Design the tyre for a driven wheel on a 1.5 kg indoor robot that steers by driving its two sides at different speeds.

The plastic hub is given. It is 19 mm wide, with a seat 44 mm across and 2.8 wide at each edge. Between the seats a ridge stands 0.6 proud.

- A second wheel, geared 1:1 to this one, is 63.5 mm across, and both must roll alike.
- On one side a gear's face stands 10.3 mm from the wheel's middle.
- Load: up to 7.5 N down, and 6 N of push at the floor.
- It must not creep on the hub or come off in a turn, but pupils may pull it off by hand.
- It should grip a smooth, dry floor and soften small bumps.

100,000 a year.

Grip on a smooth floor and a fit that holds by stretch both point to natural rubber, compression moulded.

The outside is 63.5, to roll with its partner. The width is 19, which leaves 0.8 to the gear. A solid ring about 10 mm deep would be heavy and hard, so the tyre is hollow, with a 2.8 tread and side walls open toward the hub.

Its bore is 43 on the 44 seats: stretched 2.3 %, it clamps itself on. The side walls are 13.4 apart and straddle the hub's ridge, which keeps the tyre from walking sideways.

The hollow needs a core in the mould. To come off it, the 43 bore must pass 57.9, a stretch of 35 %, which this rubber takes easily.

Each half of the tread has 24 grooves, 1.6 wide and 0.8 deep. The two sets are staggered by half a step, so the wheel never rolls onto a groove across its full width. The shoulders are rounded at R3.

The part in CadQuery (millimetres):

```python
"""Tyre. A hollow rubber tyre; the grooves of its two sides are staggered."""

import cadquery as cq

WHEEL = 63.5
TYRE_WIDTH, TYRE_WALL, TYRE_SHOULDER, TYRE_GRIP = 19.0, 2.8, 3.0, 1.0
TREADS, TREAD_WIDTH, TREAD_DEPTH = 24, 1.6, 0.8
RIM_OUTER = 44.0

bead = (RIM_OUTER - TYRE_GRIP) / 2
cavity = (
    cq.Workplane("XY")
    .cylinder(TYRE_WIDTH - 2 * TYRE_WALL, WHEEL / 2 - TYRE_WALL)
    .edges("%CIRCLE")
    .fillet(TYRE_SHOULDER / 2)
)
tyre = (
    cq.Workplane("XY")
    .cylinder(TYRE_WIDTH, WHEEL / 2)
    .edges("%CIRCLE")
    .fillet(TYRE_SHOULDER)
    .cut(cavity)
    .cut(cq.Workplane("XY").cylinder(2 * TYRE_WIDTH, bead))
)
for side, start in ((1, 0), (-1, 180 / TREADS)):
    grooves = (
        cq.Workplane("XY")
        .polarArray(WHEEL / 2, start, 360, TREADS)
        .rect(2 * TREAD_DEPTH, TREAD_WIDTH)
        .extrude(side * TYRE_WIDTH)
    )
    tyre = tyre.cut(grooves)

result = tyre
```
